This part closes the battery bay under a toy drone and carries the cell. Heights are from the floor, x and y from the cover's own centre. It meets the flat belly at 14.5, inside four corner lips that leave 40.9 × 22.7 mm. Two posts with 1.1 mm pilot holes open in the belly at (-16.5, -13) and (16.5, 13). The cell, 32 × 17 × 7.5, is centred at x = 2 with its underside at 8.25. Two stops in the bay, 4 mm wide, hang down to 13.3 and hold it lengthwise with 0.5 mm at each end; the one toward +x reaches out to x = 19.4. Two 1.4 mm leads run along one side of it between 11.3 and 14.2, and a plug hangs down to 8.6. The drone's feet allow nothing below about 5. In a 100 g landing the cell pushes down with up to 8.5 N. Toy rules want a tool to open it and no loose fasteners. 100,000 a year, fitted by parents too.

The cover is a tray moulded in PP, 40.6 × 22.4 mm, which leaves 0.15 mm to the lips all round. Its wall and floor are 0.75 mm thick, with the underside at 7.5. Taken as a strip across the tray, the floor sees 8.5 N, spread over the cell's width of 17 mm, as 8.5 × (20.9 / 4 - 17 / 8) = 26 N·mm over the cell's 32 mm, about 9 MPa, under a third of what PP stands.

Four ramped ribs centre the cell with 0.5 mm a side. They are 2.8 mm high, so they end below the leads.

Two lobes reach out to the posts. Each has a 1.25 mm hole at its foot and a wider bore above. A 1.4 mm screw with a thin neck cuts through once, then hangs there captive. The lobes lie diagonally opposite, so the cover fits either way round and a parent cannot get it wrong. All bores run straight, so the mould has no slides.

The model, in build123d:

```python
"""Battery cover. A tray that carries the cell and fits either way round; only a screwdriver opens it."""

import math
from build123d import *

BELLY = 14.5  # underside of the frame and its arms
WALL = 0.75
DRAFT = 1
CLEAR_D = 1.7
COVER_L, COVER_W, COVER_BOTTOM, COVER_R = 40.6, 22.4, 7.5, 1.5
CELL_W = 17
CELL_Z, CELL_ROOM = COVER_BOTTOM + WALL, 0.5
BAY_W = CELL_W + 2 * CELL_ROOM
CRADLE_X, CRADLE_H = 7, 2.8  # ramped ribs in the cover centre the cell
COVER_SCREWS = [(-16.5, -13), (16.5, 13)]
LOBE_D, LOBE_Z, CAPTIVE_HOLE = 3.4, 10.9, 1.25  # the cover's screw lobes


def level(z):
    return Plane.XY.offset(z)


def spun(profile):
    """A solid of revolution about z, from the radius and height of its outside, bottom to top."""
    with BuildPart() as part:
        with BuildSketch(Plane.XZ):
            Polygon((0, profile[0][1]), *profile, (0, profile[-1][1]), align=None)
        revolve(axis=Axis.Z)
    return part.part


def cover_outline(inset=0):
    with BuildSketch() as sketch:
        RectangleRounded(COVER_L - 2 * inset, COVER_W - 2 * inset, COVER_R - inset)
    return sketch.sketch


def tray(wall, bottom):
    """The battery cover's drafted body, this far inside its skin."""
    with BuildPart() as part:
        with BuildSketch(level(BELLY)):
            add(cover_outline(wall))
        extrude(amount=bottom - BELLY, taper=DRAFT)
    return part.part


def lobe_bore():
    """A captive screw cuts its way through the narrow end once, and then draws back into the wide part."""
    return spun([(CAPTIVE_HOLE / 2 + 0.2, LOBE_Z), (CAPTIVE_HOLE / 2, LOBE_Z + 0.2), (CAPTIVE_HOLE / 2, LOBE_Z + WALL), (CLEAR_D / 2, LOBE_Z + WALL), (CLEAR_D / 2 + 0.05, BELLY)])


with BuildPart() as cover:
    add(tray(0, COVER_BOTTOM))
    fillet(cover.edges().group_by(Axis.Z)[0], 1)
    for x, y in COVER_SCREWS:
        with BuildSketch(level(BELLY)), Locations((x, y - math.copysign(LOBE_D / 2, y))):
            SlotCenterToCenter(LOBE_D, LOBE_D, rotation=90)
        extrude(amount=LOBE_Z - BELLY, taper=DRAFT)
    add(tray(WALL, CELL_Z), mode=Mode.SUBTRACT)
    foot, wall = BAY_W / 2, (COVER_W - WALL) / 2
    for x in (-CRADLE_X, CRADLE_X):
        with BuildSketch(Plane.YZ.offset(x)):
            Polygon((foot, CELL_Z), (wall, CELL_Z), (wall, CELL_Z + CRADLE_H), (foot + 0.05, CELL_Z + CRADLE_H - wall + foot), align=None)
            mirror(about=Plane.YZ)
        extrude(amount=WALL / 2, both=True)
    with Locations(*COVER_SCREWS):
        add(lobe_bore(), mode=Mode.SUBTRACT)

result = cover.part
```
